The nose is the tool mount at the bottom of a steered head. Datum: the tool's face; heights up.
- Tool: flange ISO 9409-1-100-6-M8 (circle 100, rim 125, recess 63, pin 8). It weighs 40 kg, takes 500 N sideways, and a lever on it is pushed down with 750 N, 148 off the axis.
- Coupling flange above: face at 45, 212 across, centring bore 80, six M6 threads on circle 138 from 0 degrees, dowel 6 at 30 degrees. Screw heads in its bore reach down to 66.
- A drive dog spins inside: 52 across from 7 to 31, then 30 across up to 47. Seal it with a lip seal 30 x 52 x 7.
- Its shaft's bearing, 47 outside, lies at 47 to 59. The shaft is fixed lengthways elsewhere and grows with heat.

Its screws should stay in reach with the tool on, for retightening. 150 a year.

The nose must hold tool, shaft bearing and coupling on one axis, so it is turned from C45, with pilot and bearing seat cut in one chucking.

The standard's 63 mm recess is carried up to 36, which gives the dog 5.5 mm of air all round. Above it come the seal's 52 seat and a 47 bore that runs from 44 to 64. That bore is 8 mm longer than the bearing and has no shoulder, so the outer ring can slide as the shaft grows. The 80 mm pilot is 19 high and stops 2 mm short of the screw heads.

The six M6 screws sit on 138, outside the tool's 125 rim, with counterbores up to height 27, so a key reaches them with the tool in place. The price is only 1.5 mm of wall outside each counterbore. Push, weight and side force make 134 N m and 1.15 kN: 0.85 kN on the worst screw, against 9 kN of preload.

The model, in CadQuery:

```python
"""Nose."""

import math
import cadquery as cq

EDGE = 0.5
FIT = 0.04
PITCH = 1.25  # M8
CORE = 6.8
CLEAR = 6.6  # M6
CBORE = 11
DOWEL, DOWEL_L = 6, 16
B6005 = (25, 47, 12)
NOSE_SEAL = (30, 52, 7)
NOSE_H = 45
DEEP = 18  # depth of blind threads
HUB_D = 152
PILOT_D = 80
PILOT_H = 19
NOSE_SCREWS_R, NOSE_SEAT = 69, 27
NOSE_DOWEL = (69 * math.cos(math.radians(30)), 69 * math.sin(math.radians(30)))
FACE_D, FACE_H, FACE_RECESS, FACE_RECESS_H, FACE_HOLES_R, FACE_PIN = 125, 8, 63, 36, 50, (50, 0)  # ISO 9409-1-100-6-M8
PIN_D, PIN_DEEP = 8, 12

face_r = (FACE_D - FIT) / 2
hub_r = HUB_D / 2
pilot_r = (PILOT_D - FIT) / 2
recess_r = FACE_RECESS / 2
seal_r = NOSE_SEAL[1] / 2
bearing_r = B6005[1] / 2
seal_top = FACE_RECESS_H + 1 + NOSE_SEAL[2]
top = NOSE_H + PILOT_H

# A body of revolution
nose = (
    cq.Workplane("XZ")
    .polyline([
        # outside, upwards
        (face_r - EDGE, 0),
        (face_r, EDGE),
        (face_r, FACE_H),
        (hub_r - EDGE, FACE_H),
        (hub_r, FACE_H + EDGE),
        (hub_r, NOSE_H - EDGE),
        (hub_r - EDGE, NOSE_H),
        (pilot_r, NOSE_H),
        (pilot_r, top - EDGE),
        (pilot_r - EDGE, top),
        # bore, downwards
        (bearing_r + EDGE, top),
        (bearing_r, top - EDGE),
        (bearing_r, seal_top + EDGE),
        (bearing_r + EDGE, seal_top),
        (seal_r, seal_top),
        (seal_r, FACE_RECESS_H + EDGE),
        (seal_r + EDGE, FACE_RECESS_H),
        (recess_r, FACE_RECESS_H),
        (recess_r, EDGE),
        (recess_r + EDGE, 0),
    ])
    .close()
    .revolve(360, (0, 0, 0), (0, 1, 0))
)

flange = cq.Workplane("XY", origin=(0, 0, NOSE_H))
face = cq.Workplane("XY").workplane(invert=True)

# Screws and dowel of the nose
nose = (
    nose.copyWorkplane(face)
    .polarArray(NOSE_SCREWS_R, 0, 360, 6)
    .cboreHole(CLEAR, CBORE, NOSE_SEAT)
)
nose = nose.copyWorkplane(flange).pushPoints([NOSE_DOWEL]).hole(DOWEL, DOWEL_L / 2 + 1)

# Threads and pin hole of the tool face
nose = nose.copyWorkplane(face).polarArray(FACE_HOLES_R, 30, 360, 6).hole(8, DEEP)
nose = nose.copyWorkplane(face).polarArray(FACE_HOLES_R, 30, 360, 6).hole(CORE, DEEP + 3 * PITCH)
nose = nose.copyWorkplane(face).pushPoints([FACE_PIN]).hole(PIN_D, PIN_DEEP)

result = nose
```
